When a levitated pump shaft loses power it drops into a pair of dry ball bearings, and something must keep that pair in its seat whichever way up the pump stands. Take the pair's upper face as zero. The bearings are 24 mm outside; their inner rings and balls, which spin up to 58,800 rpm in a landing, lie within 21 mm. Round them stands a 40 mm steel boss whose face is 0.3 mm lower, with three M2.5 threads on a 32 mm circle. A 17.5 mm shaft passes through and can move 0.1 mm sideways; cast epoxy begins 5 mm above. With the pump upside down the rotor's 14 N comes to rest on this part. It lives in fore-vacuum without oil or grease, and the works needs 1,000 a year.

The part has to press on the bearings' outer rings and touch nothing that turns. A flat ring does this: its 21 mm bore laps the 24 mm outer ring by 1.5 mm and clears the shaft by 1.75 mm. The boss lies 0.3 mm lower, so the screws clamp the bearings before the ring can rest on the boss.

It is laser-cut from 2.5 mm 304 sheet, which needs no plating in the vacuum. The outside follows the 40 mm boss.

Three countersunk M2.5 screws hold it. A cap head would stand 2.5 mm above the ring and use up the whole 5 mm below the epoxy; sunk heads leave half of it free. The countersinks are 5.6 mm across and 1.35 mm deep, so 1.15 mm of straight hole remains under them, and 1.2 mm of metal to the rim. Upside down, the rotor's weight puts only 14 / 3 = 4.7 N on each screw.

CAD program (OpenSCAD, mm):

```openscad
// Lower retainer.

$fn = 96;

CLEAR = 2.9;  // M2.5
SINK = 5.6;   // ISO 10642 head, M2.5
RETAINER_T = 2.5;
LOW_LIP = 21;
LOW_RETAINER_BOLTS = 3;
LOW_RETAINER_BOLT_CIRCLE = 32;
BOSS_D = 40;
eps = 0.01;

outside = BOSS_D;
bore = LOW_LIP;

// Clearance hole with a 90 degree countersink, down from z = 0
module countersunk(depth) {
    sink_depth = (SINK - CLEAR) / 2;

    translate([0, 0, -depth - eps])
        cylinder(d = CLEAR, h = depth + 2 * eps);
    translate([0, 0, -sink_depth])
        cylinder(r1 = CLEAR / 2, r2 = SINK / 2 + eps, h = sink_depth + eps);
}

difference() {
    cylinder(d = outside, h = RETAINER_T);

    translate([0, 0, -eps])
        cylinder(d = bore, h = RETAINER_T + 2 * eps);

    for (i = [0 : LOW_RETAINER_BOLTS - 1])
        rotate([0, 0, i * 360 / LOW_RETAINER_BOLTS])
            translate([LOW_RETAINER_BOLT_CIRCLE / 2, 0, RETAINER_T])
                countersunk(RETAINER_T);
}
```
